The wrist of a wafer robot turns round a fixed hollow post, through which its lines rise. Design the post. Heights start at the seat in the arm's floor.

Interfaces:
- Seat: a recess 54 across and 1 deep. Four M4 screws come up from below on a 42 circle, at 45 degrees, and reach 6 into the post.
- Bearings: a matched back-to-back pair, 50 x 66 x 8 each, from height 10 to 26. Clamping both inner rings solid sets the preload; the fit must not change it.
- A clamp ring, 54 across and 30 inside, presses on the upper inner ring with four M3 screws on a 40 circle.
- The turning pulley round the post has a 62 bore from height 7 up.
- Three 4 mm lines, side by side, arrive along the floor from one side.

Load: 1 kg at 75 mm from the axis, plus about 1 kg of wrist. Clean room, no plating that could flake. 200 a year.

The loads are small, about 1 N m of tilt, so fit and preload decide the part. I turn it from 304 stainless bar. It needs no coating, and it expands more like the bearings' steel than aluminium would.

The journal is ground to 50 mm less 0.012 to 0.023, so the fit leaves the preload alone. A bearing's bore may be up to 0.012 mm under size, and a tight journal would stretch the thin inner rings and raise the preload. The clamp ring keeps the loose rings from creeping. A relief of 49.6 mm, 2 mm long, lets the wheel run out before the shoulder. The foot is 10 mm high and just under 54 mm across; it fits the recess, and its top carries the lower inner ring.

The post ends at 25.7 mm, 0.3 mm below the top of the bearings. The clamp ring therefore meets the bearing and not the post.

The bore is 30 mm, which leaves 10 mm of wall for M4 threads from below and M3 from above. A notch 16 mm wide and 7 mm high, milled through one side of the foot, lets the three lines in at floor level.

CAD program (CadQuery, mm):

```python
"""Wrist post."""

from math import cos, radians, sin
import cadquery as cq


def polar(r, angle):
    return r * cos(radians(angle)), r * sin(radians(angle))


def ring(d, count, start=0):
    """Points on a bolt circle."""
    return [polar(d / 2, start + 360 * k / count) for k in range(count)]


PITCH = {3: 0.5, 4: 0.7, 5: 0.8, 6: 1.0}
PLAY = 0.05  # comes off the diameter of a spigot
LEAD_IN = 0.5
NIP = 0.3  # gap under a ring that clamps two bearings, each up to 0.12 under its width
FLOOR = 5
BEARING_ID = 50
BEARING_W = 8
RELIEF_D, RELIEF_L = 49.6, 2  # where the ground journals end
POST_FOOT_D, POST_FOOT_SCREWS, POST_RECESS, POST_NOTCH = 54, ring(42, 4, 45), 1, 16  # the foot, its screws, the recess's depth and the notch's width
UPPER_Z = 722
WRIST_BEARING_Z = 736
WRIST_POST_BORE = 30
WRIST_CLAMP_SCREWS = ring(40, 4)


def tap(m, depth, points):
    """Blind tapped holes, down from z = 0; each is drilled four pitches deeper than its thread."""
    core, end = m - PITCH[m], depth + 4 * PITCH[m]
    tool = (
        cq.Workplane("XZ")
        .polyline([(0, 0), (m / 2, 0), (m / 2, -depth), (core / 2, -depth), (core / 2, -end), (0, -end - 0.3 * core)])
        .close()
        .revolve(360, (0, 0, 0), (0, 1, 0))
        .val()
    )
    return cq.Workplane("XY").pushPoints(points).eachpoint(lambda loc: tool.moved(loc))


def post_notch(height):
    return (
        cq.Workplane("XY")
        .box(POST_FOOT_D, POST_NOTCH, height, centered=(False, True, False))
        .translate((-POST_FOOT_D, 0, 0))
    )


WRIST_POST_Z = UPPER_Z + FLOOR - POST_RECESS
WRIST_BEARING_TOP = WRIST_BEARING_Z + 2 * BEARING_W
WRIST_POST_H, WRIST_POST_FOOT = WRIST_BEARING_TOP - NIP - WRIST_POST_Z, WRIST_BEARING_Z - WRIST_POST_Z

post = (
    cq.Workplane("XY")
    .circle((POST_FOOT_D - PLAY) / 2)
    .extrude(WRIST_POST_FOOT)
    .faces("<Z")
    .edges()
    .chamfer(0.4)
    .faces(">Z")
    .workplane()
    .circle(RELIEF_D / 2)
    .extrude(RELIEF_L)
    .faces(">Z")
    .workplane()
    .circle(BEARING_ID / 2)
    .extrude(WRIST_POST_H - WRIST_POST_FOOT - RELIEF_L)
    .faces(">Z")
    .workplane()
    .hole(WRIST_POST_BORE)
    .faces(">Z")
    .edges()
    .chamfer(LEAD_IN)
)
post = (
    post.cut(post_notch(7))
    .cut(tap(4, 7.5, POST_FOOT_SCREWS).rotate((0, 0, 0), (1, 0, 0), 180))
    .cut(tap(3, 7, WRIST_CLAMP_SCREWS).translate((0, 0, WRIST_POST_H)))
)

result = post
```
